We need the lower half of an oil-filled gear case on a robot's turning deck. Datum: joint with the lid, on the turning axis, z up, motor toward +x.

- Deck: face z −93, Ø350 bore 10 deep, eight M16 on 410 from 22.5°. Deck top z −98.
- Gears: wheel Ø712 at x 0, idler Ø296 at 496, pinion Ø104 at 688; lowest teeth z −45.
- Input shaft: Ø300 × 28 bearing, underside z −81. This shaft, not the deck, must centre the pan.
- Idler pin: Ø40, pressed in 18 deep below z −48, with a Ø50 shoulder; its top end stands in the lid.
- Pinion foot: Ø72 × 17 bearing below z −48, outer ring sliding; Ø72 cap pressed in from below.
- Lid: M8 at radius 379, angles 35, 76, 118, 159, 201, 242, 284, 325°; at radius 167 round the idler, ±70° and ±110°. Ø8 dowel at radius 379, 180°.
- M12×1.5 oil plug on −y.

Each mesh pushes 4.7 kN, so the idler pin takes 9.3 kN. Make 12 a year.

Three gears in line give the outline: three overlapping circles of radius 390, 178 and 80. With 22 mm walls, that leaves 12, 8 and 6 mm round the tips. The inside is 48 deep over a 15 mm floor.

Twelve a year suit ductile iron cast in printed sand. The bearing seats are then bored to size from the joint side, so their centre distances come from one setting.

A Ø460 neck carries the pan on the deck. Its spigot is 349.7 in the 350 bore. That play lets the large bearing centre the pan on the input shaft before the screws are tightened; a close spigot would force the two apart.

The floor is too thin for the idler's pin, so a Ø90 boss runs down to z −80 and leaves the hole blind and oil-tight. A Ø140 column at the pinion holds the foot bearing in a bore of 72.02. The ring slides in with the motor, and the cap closes the bore from below.

The part in FreeCAD (millimetres):

```python
"""Gear pan."""

from math import cos, radians, sin, sqrt, tan
import FreeCAD as App
import Part
from FreeCAD import Vector

UP = Vector(0, 0, 1)
DOWN = Vector(0, 0, -1)
FAR = Vector(0, 1, 0)
PITCH = {3: 0.5, 4: 0.7, 5: 0.8, 6: 1, 8: 1.25, 10: 1.5, 12: 1.75, 16: 2, 20: 2.5, 24: 3, 36: 4, 40: 1.5, 45: 3}  # M40 and M45 are fine threads
CLEARANCE = {3: 3.4, 4: 4.5, 5: 5.5, 6: 6.6, 8: 9, 10: 11, 12: 13.5, 16: 17.5, 20: 22, 24: 26, 36: 39}  # ISO 273, medium
COUNTERBORE = {8: 15, 10: 18, 12: 20, 16: 26, 20: 33, 24: 40}  # DIN 974-1
LEAD_IN = 1  # chamfer at the mouth of each seat and the end of each shaft
REAM_STOCK = 0.3


def revolved(corners):
    """A solid of revolution about z, through corners (diameter, z)."""
    points = [Vector(d / 2, 0, z) for d, z in dict.fromkeys(corners)]
    face = Part.Face(Part.makePolygon(points + points[:1]))
    return face.revolve(Vector(0, 0, 0), UP, 360)


def facing(point, along):
    """A place at point whose -z points along."""
    return App.Placement(Vector(*point), App.Rotation(DOWN, along))


def placed(tool, at, along):
    return [tool.transformed(facing(point, along).toMatrix()) for point in at]


def holes(at, along, d, depth, kind="drill", sink=0, pitch=0):
    """Like holes that start at the points `at`. kind: "drill", "ream" or "tap"; depth is that of the full diameter or thread; sink, the countersink's diameter.

    Threads are plain, at the major diameter."""
    drill, drilled = d, depth
    if kind == "tap":
        lead = pitch or PITCH[d]
        drill, drilled = d - lead, depth + 3 * lead
    elif kind == "ream":
        drill = d - REAM_STOCK
    drill = round(drill, 1)
    mouth = [(sink, 0), (d, (d - sink) / 2)] if sink else [(d, 0)]
    tip = -drilled - drill / 2 / tan(radians(59))
    tool = revolved([(0, 0), *mouth, (d, -depth), (drill, -depth), (drill, -drilled), (0, tip)])
    return placed(tool, at, along)


def recess(at, along, d, depth, fit=False, spigot=0):
    """Like round recesses with flat floors. spigot: what is left standing in the middle; fit: it is a seat, and has a lead-in."""
    lead = LEAD_IN if fit else 0
    inner = [(spigot, -depth), (spigot, -lead), (spigot - 2 * lead, 0)] if spigot else [(0, -depth), (0, 0)]
    tool = revolved([(d + 2 * lead, 0), (d, -lead), (d, -depth), *inner])
    return placed(tool, at, along)


def polar(radius, angle, z=0, about=(0, 0)):
    return (about[0] + radius * cos(radians(angle)), about[1] + radius * sin(radians(angle)), z)


def circle_of(d, count, z, start=0):
    return [polar(d / 2, start + 360 * k / count, z) for k in range(count)]


def through(at, along, size, depth):
    return holes(at, along, CLEARANCE[size], depth)


def sunk(at, along, size):
    """Counterbores that take a socket head."""
    return recess(at, along, COUNTERBORE[size], size + 2)


def tight(d):
    """What a bearing's ring is pressed by: m5 to n5 on a shaft, N7 in a bore."""
    return 0.02 if d < 85 else 0.03 if d < 150 else 0.05


HUB_BEARING = 300  # outside diameter of ball bearing 61848 C3
PINION_BEARING = 72  # outside diameter of ball bearing 6207 C3
SPIGOT = 6  # height of the pan's spigot, which stands in the deck's bore


def oil_port(at, along, depth):
    """For a taper plug DIN 906, which seals in its thread."""
    return holes(at, along, 12, depth, "tap", pitch=1.5)


PAN_SEAT = 885
PAN_BOLTS = 410
PAN_BOLT_COUNT = 8

TURRET_PINION, IDLER, TURRET_WHEEL = 4 * 24 / 2, 4 * 72 / 2, 4 * 176 / 2  # pitch radii: module * teeth / 2
IDLER_R = TURRET_WHEEL + IDLER
MOTOR_R = IDLER_R + IDLER + TURRET_PINION
PINION_SEAT = PINION_BEARING + 0.02  # G7: the bearing is pressed onto its pinion on the bench, and its outer ring floats in the pan
CASE_Z = 978
PAN_DEEP = 48
PAN_FLOOR = 15
PAN_WALL = 22
CASE_LOBES = [(0, 390), (IDLER_R, 178), (MOTOR_R, 80)]  # place along x, outside radius
PAN_NECK = 460
PAN_HOLE = 280
COLUMN_D = 140
COLUMN_BOTTOM = -73
IDLER_BOSS_D = 90
IDLER_BOSS_BOTTOM = -80
PAN_PLAY = 0.3  # of the milled spigot: the hub bearing centres the pan on the input shaft before the screws are tightened
LID_SCREWS = [polar(CASE_LOBES[0][1] - 11, angle) for angle in (35, 76, 118, 159, 201, 242, 284, 325)] + [polar(CASE_LOBES[1][1] - 11, angle, 0, (IDLER_R, 0)) for angle in (70, 110, 250, 290)]
LID_DOWEL = [polar(CASE_LOBES[0][1] - 11, 180)]  # it and the idler's pin locate the lid
PAN_CUTS = dict(
    spigot=recess([(0, 0, PAN_SEAT - CASE_Z - SPIGOT)], UP, PAN_NECK + 10, SPIGOT, spigot=350 - PAN_PLAY, fit=True),
    hub_bearing=recess([(0, 0, -PAN_DEEP)], DOWN, HUB_BEARING - tight(HUB_BEARING), 33, fit=True),
    idler_face=recess([(IDLER_R, 0, -PAN_DEEP + 2)], DOWN, 56, 2),
    idler_pin=recess([(IDLER_R, 0, -PAN_DEEP)], DOWN, 40, 20, fit=True),
    heads=sunk(circle_of(PAN_BOLTS, PAN_BOLT_COUNT, -PAN_DEEP, 22.5), DOWN, 16),
    bolts=through(circle_of(PAN_BOLTS, PAN_BOLT_COUNT, -PAN_DEEP, 22.5), DOWN, 16, 55),
    pinion_bearing=holes([(MOTOR_R, 0, -PAN_DEEP)], DOWN, PINION_SEAT, 28, "ream", PINION_BEARING + 2),
    cap_lead_in=holes([(MOTOR_R, 0, COLUMN_BOTTOM)], UP, PINION_BEARING - 2, 4, sink=PINION_BEARING + 2),
    lid=holes(LID_SCREWS, DOWN, 8, 18, "tap"),
    dowel=holes(LID_DOWEL, DOWN, 8, 14, "ream", 9),
    oil=oil_port([(0, -CASE_LOBES[0][1], -30)], FAR, PAN_WALL + 3))


def rounding(lobe, next_lobe, radius):
    """Start, middle and end of the arc that rounds the corner between two lobes, on the +y side."""
    (x0, r0), (x1, r1) = lobe, next_lobe
    a, b, gap = r0 + radius, r1 + radius, x1 - x0
    x = (gap**2 + a**2 - b**2) / (2 * gap)
    centre = Vector(x0 + x, sqrt(a**2 - x**2), 0)
    start = centre + (Vector(x0, 0, 0) - centre) * (radius / a)
    end = centre + (Vector(x1, 0, 0) - centre) * (radius / b)
    middle = centre + ((start + end) * 0.5 - centre).normalize() * radius
    return start, middle, end


def case_outline(inset=0):
    lobes = [(x, radius - inset) for x, radius in CASE_LOBES]
    radius = 20 if inset else 30
    first = rounding(lobes[0], lobes[1], radius)
    second = rounding(lobes[1], lobes[2], radius)
    upper = [first, (first[2], Vector(lobes[1][0], lobes[1][1], 0), second[0]), second]
    lower = [[Vector(p.x, -p.y, 0) for p in reversed(arc)] for arc in reversed(upper)]
    right = (second[2], Vector(lobes[2][0] + lobes[2][1], 0, 0), lower[0][0])
    left = (lower[-1][2], Vector(lobes[0][0] - lobes[0][1], 0, 0), first[0])
    arcs = [*upper, right, *lower, left]
    return Part.Face(Part.Wire([Part.Arc(*arc).toShape() for arc in arcs]))


def cast_gear_pan():
    pan = case_outline().extrude(DOWN * (PAN_DEEP + PAN_FLOOR))
    neck = Part.makeCylinder(PAN_NECK / 2, CASE_Z + SPIGOT - PAN_SEAT, Vector(0, 0, 0), DOWN)
    column = Part.makeCylinder(COLUMN_D / 2, -COLUMN_BOTTOM, Vector(MOTOR_R, 0, 0), DOWN)
    idler_boss = Part.makeCylinder(IDLER_BOSS_D / 2, -IDLER_BOSS_BOTTOM, Vector(IDLER_R, 0, 0), DOWN)
    pan = pan.multiFuse([neck, column, idler_boss]).removeSplitter()
    pan = pan.cut(case_outline(PAN_WALL).extrude(DOWN * PAN_DEEP))
    pan = pan.fuse(Part.makeCylinder(70 / 2, 2, Vector(IDLER_R, 0, -PAN_DEEP))).removeSplitter()
    return pan.cut(Part.makeCylinder(PAN_HOLE / 2, 120, Vector(0, 0, 0), DOWN))


blank = cast_gear_pan()
cuts = [tool for tools in PAN_CUTS.values() for tool in tools]

result = blank.cut(cuts).removeSplitter()
Part.show(result)
```
